Two of these stand side by side on each end of a linear axis's carriage and stop it softly when it runs into its end block while homing.
- Energy: 40 kg at 0.3 m/s, shared by two.
- Each sits on a flat plastic face, round a steel bush 5.8 mm in diameter. The bush has a 7.8 mm flange whose underside is 2 mm above that face, and this flange must hold the piece down. The face is that of the carriage's end cap, which has no other fastening, so the flange must hold the cap to the carriage too, through the piece.
- A screw head on the flange rises to 5 mm above the face. It must not touch the end block.
- The block's face is flat and upright, but over most of the width it ends 3.5 mm above the screw's axis.
- Room: the table's plane is 11.5 mm above the screw's axis, and the belt's edge passes 13 mm to its side. At most 12 mm of travel may be given up to its length.
- 0 to 40 °C; 1,200 a year.

Each piece takes half of ½ × 40 × 0.3² = 1.8 J, so 0.9 J. At 10 mm long it can give 5 mm before the block reaches the screw head, and the mean force is then 180 N. The block backs about three quarters of a ring of 12.5 mm outside and 8 mm inside, so that is a little over 3 MPa, a fair load for urethane. The knock itself still has to be tested.

The 8 mm bore lets the flange and the screw head sink inside. Its floor is 2.5 mm thick while the flange leaves 2 mm, so the floor is squeezed by 0.5 mm and can't work loose. The same squeeze presses the end cap to the carriage. The hole in the floor fits the bush.

I have it moulded in TPU, parted and gated on its base, where the mark is hidden. The outside narrows by 0.1 mm toward the front and the bore widens, so it leaves the mould easily.

The model, in build123d:

```python
"""Bumper. Its base lies on z = 0; z is the screw's axis, which lies level on the carriage, and points toward the end block."""

from build123d import *

LEAD = 0.5  # height of the chamfer round the front
BUMPER_D, BUMPER_BORE, BUMPER_L, BUMPER_FLOOR = 12.5, 8, 10, 2.5
BUSH_D = 5.8


def outline(points, radius=0):
    with BuildSketch(mode=Mode.PRIVATE) as shape:
        with BuildLine():
            Polyline(points, close=True)
        make_face()
        if radius:
            fillet(shape.vertices(), radius)
    face = shape.sketch_local.face()
    return Sketch([face if face.normal_at().Z > 0 else -face])


def half_section(points):
    """The half section (r, z) of a round piece."""
    return Plane.XZ * outline(points)


outer, inner, hole = BUMPER_D / 2, BUMPER_BORE / 2, BUSH_D / 2
with BuildPart() as bumper:
    revolve(half_section([(hole, 0), (outer, 0), (outer - 0.1, BUMPER_L - LEAD), (outer - LEAD, BUMPER_L), (inner + 0.1, BUMPER_L), (inner, BUMPER_FLOOR), (hole, BUMPER_FLOOR)]), Axis.Z)

result = bumper.part
```
